This piece closes a ball transfer unit from above, keeps its 25.4 mm ball in when the unit is upside down, and holds the parts inside tightly together. All heights are from the deck: the ball's centre is at 22.2 mm and its top at 34.9 mm, with box bottoms sagging 5 mm below that; a felt ring 32 mm across lies from 23.6 to 26.6 mm and needs a light squeeze at its rim; a thin flange 41.6 mm across, top at 15.8 mm, must be centred and pressed down. The base below is 42.6 mm across, its underside a 25° cone rising from 13 mm radius at the deck, with drain windows out to 16.5 mm radius that must stay open; 40,000 a year are made for damp, dusty halls.

One drawn shell can be lid, clamp and fastening together. It is 0.8 mm DC01, pierced and bright zinc plated, and its straight skirt is crimped under the base once the unit is filled.

The opening is 23.4 mm, 2 mm less than the ball, and its lower edge clears the running ball by about 0.5 mm. The top is at 29.2 mm, 5.7 mm below the ball's top, so a 5 mm sag doesn't touch it.

The shoulder slopes down over the felt and squeezes its rim by about 0.6 mm. At the waist a 45° step meets the flange's edge, centring it and pressing it down.

The 42.9 mm bore slips over the base with 0.15 mm a side. The crimped edge follows the 25° cone and stops about 18 mm from the axis, so the windows stay open, with 1.5 mm left above the deck for water to run out.

The model, in CadQuery:

```python
"""Cover."""

import math
import cadquery as cq

UNIT_D = 44.5
COVER_T = 0.8
COVER_BORE = UNIT_D - 2 * COVER_T
COVER_HOLE = 23.4
COLLAR = ((12.4, 28.4), (13.3, 27.2))  # raised ring round the ball: radius and height inside, at its top and its foot
SHOULDER = (19.5, 24.5)  # radius and height inside
SHOULDER_R = 8
STEP_R = 0.8  # the cover's smallest inside radius
CRIMP = 0.8  # of skirt that lies on the base's cone
BASE_H = 13.5
BASE_SEAT = 13  # radius
BASE_SLOPE = 25
BASE_R = 5
CUP_T = 1.5
CUP_TOP = BASE_H + CUP_T
RETAINER_T = 0.8
RETAINER_D = 41.6
WAIST = CUP_TOP + RETAINER_T


def pressing(points, radii, thickness):
    """A round shell of even thickness, to the left of a line that runs outward and is rounded at its corners."""
    points = [cq.Vector(*p) for p in points]
    normals = [cq.Vector(a.y - b.y, b.x - a.x).normalized() for a, b in zip(points, points[1:])]
    corners = []
    for point, radius, n1, n2 in zip(points[1:], radii, normals, normals[1:]):
        side = math.copysign(radius, n1.cross(n2).z)  # positive where the line turns left
        centre = point + (n1 + n2) * (side / (1 + n1.dot(n2)))
        corners.append((centre, side, (n1, (n1 + n2).normalized(), n2)))

    profile = cq.Workplane("XZ").moveTo(points[0].x, points[0].y)
    for centre, side, directions in corners:
        start, middle, end = [centre - n * side for n in directions]
        profile = profile.lineTo(start.x, start.y).threePointArc(middle.toTuple(), end.toTuple())
    profile = profile.lineTo(points[-1].x, points[-1].y)

    outer_end = points[-1] + normals[-1] * thickness
    profile = profile.lineTo(outer_end.x, outer_end.y)
    for centre, side, directions in reversed(corners):
        end, middle, start = [centre + n * (thickness - side) for n in directions]
        profile = profile.lineTo(start.x, start.y).threePointArc(middle.toTuple(), end.toTuple())
    outer_start = points[0] + normals[0] * thickness
    profile = profile.lineTo(outer_start.x, outer_start.y).close()
    return profile.revolve(360, (0, 0, 0), (0, 1, 0))


def on_cone(radius):
    """The point of the base's cone at this radius."""
    return radius, (radius - BASE_SEAT) * math.tan(math.radians(BASE_SLOPE))


# the cover's inside, from the hole to the crimp under the base
seat, bore = RETAINER_D / 2, COVER_BORE / 2
step = bore - seat  # a 45 degree step centres and clamps the retainer
under = BASE_R * math.tan(math.radians(45 - BASE_SLOPE / 2)) + CRIMP
points = [
    (COVER_HOLE / 2, COLLAR[0][1]),
    *COLLAR,
    SHOULDER,
    (seat - step, WAIST + step),
    (bore, WAIST - step),
    on_cone(bore),
    on_cone(bore - under * math.cos(math.radians(BASE_SLOPE))),
]
radii = [STEP_R, STEP_R + COVER_T, SHOULDER_R, STEP_R + COVER_T, STEP_R, BASE_R]

result = pressing(points, radii, COVER_T)
```
